Datum: middle of the door opening, in the plane of the body's front face; x right, y back, z up; mm.
- Pulls a vacuum chamber's door shut and keeps it shut until the pump takes over.
- Pivot: two grooved pins (ISO 8745), 4 diameter and 26 long, at x 128.5, y 9.5, between z ±15 and ±41. Each is free in a lug of the body (z ±15 to ±19, radius 3.8) and must be tight in this part, where the raised grooves along its outer half bite into a 4 hole.
- Door: side face at x 125; a catch 44 tall with a flat land at y -20, out to x 128.6. Above and below it are ridges running front to back, their crests at x 127.9, z ±32.4.
- The door may stand up to 0.9 mm proud, on its soft seal, and must be drawn in. Later it sinks 1 mm further; the latch must stay put.
- It opens by 60° and stops on the back of the body's front flange, 4 thick.
- One gloved finger, under 20 N. 5 to 40 °C.
- 3,000 a year.

Polypropylene suits a part that flexes at every use, and moulding gives hook, springs and grip in one piece.

It is a flap 74 tall and 2.5 thick with a barrel 82 long round the pins. A window clears the lugs. The hook is 48 tall and overlaps the catch's flat land by 2.2; its tip is ramped at 35°, so the last of the swing draws the door in by 0.9.

Holding shut is a separate job. Two fingers, 2.8 thick and 20.5 long, are slit from the plate, with beads 1.3 high that snap past the ridges by 0.9. The strain is about 1.5 x 2.8 x 0.9 / 19² = 1%, easy for PP. They bend up and down, across the door's travel, so its sinking doesn't free them.

Heels behind the barrel meet the flange at 60°. The free end is scooped for a fingertip. A slide from each end forms the pin hole and the slits.

The model, in build123d:

```python
"""Latch. A flap whose hook draws the door in and holds it, whose fingers click it shut, and whose nose is scooped for a fingertip.

Drawn shut. The origin is on the pins' axis, at x 128.5, y 9.5, z 0 from the brief's datum; the axes point the same way.
"""

from math import cos, radians, sin, tan
from build123d import *

WIDTH = 250
EDGE_R = 1.5
FLANGE = 4
DRAFT = 1
LATCH_X, LATCH_Y, LATCH_SWING = 128.5, 9.5, 60
LATCH_PIN_D = 4
LUG_R = 3.8
HEEL_L, HEEL_T, HEEL_Z = 10, 2.5, (24, 34)
LATCH_L, LATCH_TAIL, LATCH_H, LATCH_T, LATCH_R, BARREL_R, BARREL_H = 41, 6.5, 74, 2.5, 8, 5, 82
WINDOW_L, WINDOW_H, SCOOP_R = 23, 38.4, 200
CATCH_Y = 20
RAMP_ANGLE = 35
HOOK_TIP, HOOK_LAND, HOOK_T, HOOK_H = 0.1, 1.4, 3, 48  # tip and land are measured out from the door's side
FINGER_Z, FINGER_T, FINGER_X, FINGER_ROOT, FINGER_L = 32, 2.8, (0.5, 5), 8, 20.5
BEAD_X = 1.9
BEAD_H = 1.3
BEAD_L = 3
BEAD_ANGLE = 50
LOW = (Align.CENTER, Align.CENTER, Align.MIN)
RAMP, STEEP = tan(radians(RAMP_ANGLE)), tan(radians(BEAD_ANGLE))


def polar(radius, angle):
    return radius * cos(radians(angle)), radius * sin(radians(angle))


inner, side, hook = BARREL_R - LATCH_T, WIDTH / 2 - LATCH_X, -CATCH_Y - LATCH_Y
tip, toe = side + HOOK_TIP, side + HOOK_LAND
under = Plane.YZ.offset(inner)
with BuildPart() as latch:
    with BuildSketch() as profile:
        Polygon((0, LATCH_TAIL), (0, -BARREL_R), (inner, -BARREL_R - 1), (inner, hook - HOOK_T), (0, hook - HOOK_T), (0, -LATCH_L), (BARREL_R, -LATCH_L), (BARREL_R, LATCH_TAIL - 0.1), align=None)
        fillet(profile.vertices().group_by(Axis.X)[-1], LATCH_T - 0.1)
    extrude(amount=LATCH_H / 2, both=True)
    with BuildSketch(Plane.YZ):
        RectangleRounded(2 * LATCH_L + 0.2, LATCH_H, LATCH_R)
    extrude(amount=2 * BARREL_R, taper=DRAFT, mode=Mode.INTERSECT)
    with Locations(Plane.XZ.offset(HOOK_T - hook)), Locations((inner - SCOOP_R, 0)):
        Cylinder(SCOOP_R, LATCH_L, align=LOW, mode=Mode.SUBTRACT)
    with BuildPart() as barrel:
        Cylinder(BARREL_R, BARREL_H)
        fillet(barrel.edges().filter_by(GeomType.CIRCLE), LATCH_T)
    with BuildPart():
        with BuildSketch():
            Polygon((BARREL_R - 1, hook + 0.05), (toe, hook), (tip, hook - (toe - tip) * RAMP), (tip, hook - HOOK_T + 0.1), (BARREL_R - 1, hook - HOOK_T - 0.05), align=None)
        extrude(amount=HOOK_H, both=True)
        with BuildSketch(Plane.YZ.offset(BARREL_R)):
            Rectangle(3 * LATCH_L, HOOK_H)
        extrude(amount=-2 * BARREL_R, taper=DRAFT, mode=Mode.INTERSECT)
    # each finger is a rib, slit from the plate, with a bead at its tip
    near, far, end = side + FINGER_X[0], side + FINGER_X[1], -FINGER_ROOT - FINGER_L
    with BuildPart():
        with BuildSketch(under), Locations((end / 2, FINGER_Z - FINGER_T / 2)):
            Rectangle(-end, FINGER_T + 0.1)
        extrude(amount=near - inner, taper=DRAFT)
        with Locations((far, -FINGER_ROOT, FINGER_Z)):
            Box(LATCH_T, LATCH_L, 3 * FINGER_T, align=(Align.MIN, Align.MAX, Align.CENTER), mode=Mode.SUBTRACT)
        with BuildSketch(Plane.XZ.offset(-end - BEAD_L)), Locations((side, FINGER_Z)):
            Polygon((FINGER_X[0], -0.1), (BEAD_X + (BEAD_H + 0.1) / STEEP, -0.1), (BEAD_X, BEAD_H), align=None)
        extrude(amount=BEAD_L - 0.2)
        mirror(about=Plane.XY)
    # heels, drawn as they lie in the open latch, stop it on the back of the front flange
    flange = FLANGE + 0.2 - LATCH_Y
    with BuildPart():
        with BuildSketch(Plane.YZ), Locations(*[(0, way * z) for z in HEEL_Z for way in (1, -1)]):
            Rectangle(3 * BARREL_R, HEEL_T + 0.4)
        extrude(amount=-3 * BARREL_R, taper=DRAFT)
        with BuildSketch(), Locations(Rot(0, 0, -LATCH_SWING)):
            Polygon((0, 0), polar(LATCH_TAIL - 0.2, 90 + LATCH_SWING), (-HEEL_L, flange), (HEEL_T - HEEL_L, flange), (0, 1 - BARREL_R), align=None)
        extrude(amount=BARREL_H, both=True, mode=Mode.INTERSECT)
    # window, and room for the lugs
    with BuildPart(mode=Mode.SUBTRACT):
        with BuildSketch():
            Circle(LUG_R + 0.5)
            with Locations(Rot(0, 0, -LATCH_SWING)):
                Rectangle(BARREL_R, 2 * LUG_R + 1, align=(Align.MAX, Align.CENTER))
                with Locations((side + 0.5, 0)):
                    Rectangle(BARREL_R, 4 * BARREL_R, align=(Align.MAX, Align.CENTER))
            Polygon((-2 * BARREL_R, BARREL_R), (-2 * BARREL_R, -WINDOW_L - 0.3), (2 * BARREL_R, 0.3 - WINDOW_L), (2 * BARREL_R, EDGE_R), (0, EDGE_R + 0.3), align=None)
        extrude(amount=WINDOW_H, both=True)
        with BuildSketch(Plane.YZ.offset(-2 * BARREL_R)):
            RectangleRounded(2 * WINDOW_L + 1, WINDOW_H + 0.5, EDGE_R)
        extrude(amount=4 * BARREL_R, taper=DRAFT, mode=Mode.INTERSECT)
    Cylinder(LATCH_PIN_D / 2, BARREL_H, mode=Mode.SUBTRACT)

result = latch.part
```
